Inside a sealed aluminium box on a survey boat sit a computer, a satellite receiver, an autopilot, a radio and a circuit board. They are to be mounted together on the bench and put in as one. Datum: the box's centre.

- Room inside: 237 x 297 mm, but near the rim a lug in each corner reaches in to x ±104, y ±135. Four bosses, 16 mm across and 9.5 mm above the floor, have M4 threads at (±88, ±136).
- Sockets: four in the end wall at +y and one in that at -y, 78.5 mm above the floor, reach in to y ±138 once they are fitted.
- Units, each held by two M3 screws from below at opposite corners, 7 mm in from its edges: computer 96 x 124 mm at (-53, -66); receiver 74 x 94 at (-55, 82); autopilot 46 x 82 at (45, 85); radio 80 x 32 at (-55, 15).
- Board: 96 x 140 mm at (48, -48), on four standoffs at 86 x 130 mm that press into 4.2 mm holes.
- The units give off 22 W, which must reach the box's walls.
- Vibration, no water. 40 a year.

All units can stand side by side in one plane, so a flat plate is enough. It also has to carry their 22 W to the four bosses, which rules out plastic. 5052 aluminium, 2 mm thick, conducts well and needs no finish in a dry box.

The plate is 204 x 290 mm. It goes into the box with 3.5 mm to spare at each end and 16.5 mm at each side, and passes the corner lugs by 2 mm on its way down. The five sockets in the end walls would overlap it by 7 mm, so it goes in before they are fitted. Later it comes out tipped, with its leads unplugged and the sockets left in place: with the end at -y raised 60 mm it spans 284 mm, and the socket there leaves 286.5 mm to the far wall. Once that end is above its socket, the other is drawn in and lifted past the four. Four 4.5 mm holes over the bosses take the M4 screws.

Each unit has two 3.4 mm clearance holes. Their screws go in from below on the bench, and the 9.5 mm under the plate keeps the heads off the floor. Under the board is a window of 70 x 114 mm.

Laser cutting makes the outline, the window and most holes in one pass. The four standoff holes are drilled to size, because the standoffs grip in them.

CAD program (CadQuery, mm):

```python
"""Chassis."""

import cadquery as cq

SHEET_T = 2
BOX = (240, 300, 104)
CHASSIS_SCREWS = [(x, y) for x in (-88, 88) for y in (-136, 136)]
COMPUTER, GNSS_UNIT, AUTOPILOT, RADIO = ((-53, -66), (96, 124, 52)), ((-55, 82), (74, 94, 26)), ((45, 85), (46, 82, 22)), ((-55, 15), (80, 32, 30))
BOARD_AT = (48, -48)
BOARD = (96, 140)
BOARD_HOLES = [(x, y) for x in (-43, 43) for y in (-65, 65)]
SIDES = (-1, 1)


def holes(points, d, z0, z1):
    """Round holes along Z, as a tool to cut with."""
    return cq.Workplane("XY", origin=(0, 0, z0)).pushPoints(points).circle(d / 2).extrude(z1 - z0)


def feet(unit):
    """The two screws under a bought unit, at opposite corners."""
    length, width = unit[1][:2]
    return [(s * (length / 2 - 7), s * (width / 2 - 7)) for s in SIDES]


def rounded_plate(length, width, radius, thickness):
    return (
        cq.Workplane("XY")
        .box(length, width, thickness, centered=(True, True, False))
        .edges("|Z")
        .fillet(radius)
    )


UNITS = [COMPUTER, GNSS_UNIT, AUTOPILOT, RADIO]
UNIT_SCREWS = [(unit[0][0] + x, unit[0][1] + y) for unit in UNITS for x, y in feet(unit)]
BOARD_POSTS = [(BOARD_AT[0] + x, BOARD_AT[1] + y) for x, y in BOARD_HOLES]

plate = (
    rounded_plate(BOX[0] - 36, BOX[1] - 10, 6, SHEET_T)
    .cut(holes(CHASSIS_SCREWS, 4.5, 0, SHEET_T))
    .cut(rounded_plate(BOARD[0] - 26, BOARD[1] - 26, 8, SHEET_T).translate((*BOARD_AT, 0)))
    .cut(holes(UNIT_SCREWS, 3.4, 0, SHEET_T))
    .cut(holes(BOARD_POSTS, 4.2, 0, SHEET_T))
)

result = plate
```
